- Grips a workpiece by vacuum. Five share 3.5 kg with a safety factor of two, so each must hold 13.7 N at 0.6 bar.
- Datum: the flat underside of a metal fitting.
- From it a stem hangs down, 6.5 mm in diameter and 4.5 mm long, ending in an 8.5 mm collar 2 mm high. Air passes through its middle.
- The cup must go on and come off by hand, without tools.
- It must follow faces that differ by 5 mm in height or lie a little askew, and spring back by itself.
- A snap-in filter disc with a grooved rim sits inside. It is 19.9 mm in diameter and 2 mm high; the groove's root is 17.9 mm in diameter and lies 0.6 mm above the disc's underside. It must not touch the workpiece and is changed from below.
- Neighbouring cups stand 32.5 mm away; keep within 32 mm diameter.
- Cartons, plastics and metal sheet, some with a trace of oil.
- 5,000 a year.

Height differences call for a bellows. One full fold, in a wall of about 1.2 mm that thickens toward the neck, and a thinner flared lip give the stroke and also act as the return spring. The free cup is 21 mm high.

The clear waist is 17.9 mm in diameter: 251 mm² × 0.06 N/mm² = 15 N, even if nothing outside the waist counts. The lip is 29.5 mm wide and thins to an edge 0.4 mm high, so that it lies down on uneven faces.

The neck's bore is 5.9 mm on a 6.5 mm stem, so it grips and seals by its own stretch. A wider room below it takes the collar. The neck's thick wall, 3 mm, keeps it from being drawn off.

A ridge inside holds the filter. It lies 1 mm above the waist, to keep the disc off the work.

NBR stands wear and traces of oil. The cup is moulded between two side halves round a core, and stretches enough to be stripped off it.

The part in OpenSCAD (millimetres):

```openscad
// Bellows cup. Its lip stands on z = 0, opening downward; the fitting's underside, the brief's datum, lies at z = 21.

$fn = 96;
eps = 0.01;

CUP_H = 21;
LIP_D = 29.5;
LIP_EDGE = 0.4;
WAIST_D = 21;
WAIST_Z = 3.2;
FOLD_D = 29.8;  // to the sharp corner, before its rounding
FOLD_Z = 9.2;
FOLD_R = 1;
NECK_D = 12;
NECK_Z = 18.2;
CUP_WALL = 1.1;
CUP_SEAT = 4.5;  // length of the neck's bore
CUP_GRIP = 0.6;  // how much the stem widens it
FILTER_Z = WAIST_Z + 1;  // the ridge that holds the filter disc lies above the waist, so that the disc stays off the work
FILTER_BELOW = 0.6;
FILTER_ABOVE = 1.4;
STEM_D = 6.5;
COLLAR_D = 8.5;

function unit(v) = v / norm(v);
function xy(p) = [p[0], p[1]];

// The arc of radius r that rounds corner b between its neighbours a and c.
function corner_arc(a, b, c, r, steps = 16) =
    let (
        u = unit(a - b),
        v = unit(c - b),
        half = acos(u * v) / 2,
        middle = unit(u + v),
        centre = b + middle * r / sin(half),
        facing = atan2(-middle[1], -middle[0]),
        sweep = (cross(u, v) < 0 ? 1 : -1) * (90 - half)
    )
    [for (i = [0 : steps])
        let (t = facing + sweep * (2 * i / steps - 1))
        centre + r * [cos(t), sin(t)]];

// An outline of [x, y] points; a third number is the radius of that corner.
function rounded(points) =
    let (n = len(points))
    [for (i = [0 : n - 1])
        each is_undef(points[i][2])
            ? [points[i]]
            : corner_arc(xy(points[(i + n - 1) % n]), xy(points[i]), xy(points[(i + 1) % n]), points[i][2])];

// The inside of a cup, from the lip up past the filter disc's ridge to the neck's bore.
function cup_inside() =
    let (
        side = CUP_WALL * sqrt(2),
        bore = (STEM_D - CUP_GRIP) / 2,
        lip = LIP_D / 2 - 0.8,
        waist = WAIST_D / 2 - side,
        fold = FOLD_D / 2 - side,
        fold_z = FOLD_Z - 0.1,
        under = waist + FILTER_BELOW,
        over = FILTER_Z + FILTER_ABOVE
    )
    [
        [lip, -eps],
        [lip, 0],
        [under, WAIST_Z * (lip - under) / (lip - waist)],
        [under, FILTER_Z - FILTER_BELOW],
        [waist, FILTER_Z],
        [waist + (fold - waist) * (over - WAIST_Z) / (fold_z - WAIST_Z), over],
        [fold, fold_z, FOLD_R / 2],
        [COLLAR_D / 2 + 1, CUP_H - CUP_SEAT - 0.6],
        [COLLAR_D / 2 + 0.4, CUP_H - CUP_SEAT],
        [bore, CUP_H - CUP_SEAT],
        [bore, CUP_H + eps]
    ];

module cup_outside() {
    polygon(rounded([
        [0, 0],
        [LIP_D / 2, 0],
        [LIP_D / 2, LIP_EDGE],
        [WAIST_D / 2, WAIST_Z, FOLD_R / 2],
        [FOLD_D / 2, FOLD_Z, FOLD_R],
        [NECK_D / 2, NECK_Z, 2 * FOLD_R],
        [NECK_D / 2, CUP_H],
        [0, CUP_H]
    ]));
}

module cup_room() {
    polygon(rounded([[-eps, -eps], each cup_inside(), [-eps, CUP_H + eps]]));
}

module cup() {
    rotate_extrude()
        difference() {
            cup_outside();
            cup_room();
        }
}

cup();
```
